Please design the piece that joins a drive wheel to its gear motor on our classroom robot. We need 4,000 a year.

Measure everything from the motor's mounting face. Its 12 mm boss ends at 6 mm. The 6 mm shaft ends at 21 mm and has a flat, 5.5 mm over, from 9 mm to the end. The wheel's web seats at 37 mm. Its socket is a 12.2 mm hexagon, 5 mm deep, and an M4 screw comes through the web from outside and reaches 7.2 mm past the seat.

The motor can give 0.45 N m in either direction, and the wheel carries about 4 N. Pupils take wheels off often; the hub stays on the shaft. Use is indoors and dry.

The wheel's socket suggests the stock: 12 mm hexagon brass bar needs no milling for its drive faces. It is sawn, turned at both ends, cross-drilled and tapped. Brass cuts freely and gives the often-used wheel screw a metal thread.

The hub is 30 mm long. It starts 1 mm clear of the motor's boss and ends at the wheel's seat. A 6 mm bore, 15 mm deep, takes the 14 mm of shaft that reaches into it. The M4 thread at the other end is 10 mm deep, so the screw's 7.2 mm can't bottom.

An M3 set screw bears on the shaft's flat, 7 mm from the inner end. That is 14 mm from the motor's face, well inside the flat. The wall there is 3 mm, six turns of thread. The screw enters through a face of the hexagon, where the drill starts square. Both ends are chamfered, so that the socket slides on easily.

The part in CadQuery (millimetres):

```python
"""Wheel hub. z runs outward from its inner end, which lies 7 mm from the motor's mounting face."""

import math
import cadquery as cq

SHAFT_D = 6
HUB_AF, HUB_L = 12, 30  # 12 mm hexagon of model wheels
HUB_BORE_L, HUB_PREDRILL, HUB_PREDRILL_L = 15, 5.9, 15.6
HUB_THREAD_L = 10
HUB_SCREW_Z = 7
HUB_CHAMFER = 0.5
HEX_R = HUB_AF / math.sqrt(3)
DRILL_POINT = 0.5 / math.tan(math.radians(59))  # depth of a drill's point for each mm of diameter
M4_CORE = 3.3
HUB_END_D = HUB_AF - 2 * HUB_CHAMFER
HUB_CORNER_Z = HEX_R - HUB_END_D / 2

cone_end = HUB_PREDRILL_L + (HUB_PREDRILL - M4_CORE) * DRILL_POINT
hexagon = cq.Workplane("XY").polygon(6, 2 * HEX_R).extrude(HUB_L)
set_screw = cq.Workplane("XZ", origin=(0, 0, HUB_SCREW_Z)).circle(1.5).extrude(-HUB_AF)  # M3 for the set screw
hub = (
    cq.Workplane("XZ")
    .polyline([
        (SHAFT_D / 2 + HUB_CHAMFER, 0),
        (HUB_END_D / 2, 0),
        (HEX_R + 0.2, HUB_CORNER_Z + 0.2),
        (HEX_R + 0.2, HUB_L - HUB_CORNER_Z - 0.2),
        (HUB_END_D / 2, HUB_L),
        (2, HUB_L),
        (2, HUB_L - HUB_THREAD_L),
        (M4_CORE / 2, HUB_L - HUB_THREAD_L),
        (M4_CORE / 2, cone_end),
        (HUB_PREDRILL / 2, HUB_PREDRILL_L),
        (HUB_PREDRILL / 2, HUB_BORE_L),
        (SHAFT_D / 2, HUB_BORE_L),
        (SHAFT_D / 2, HUB_CHAMFER),
    ])
    .close()
    .revolve(360, (0, 0), (0, 1))
    .intersect(hexagon)
    .cut(set_screw)
)

result = hub
```
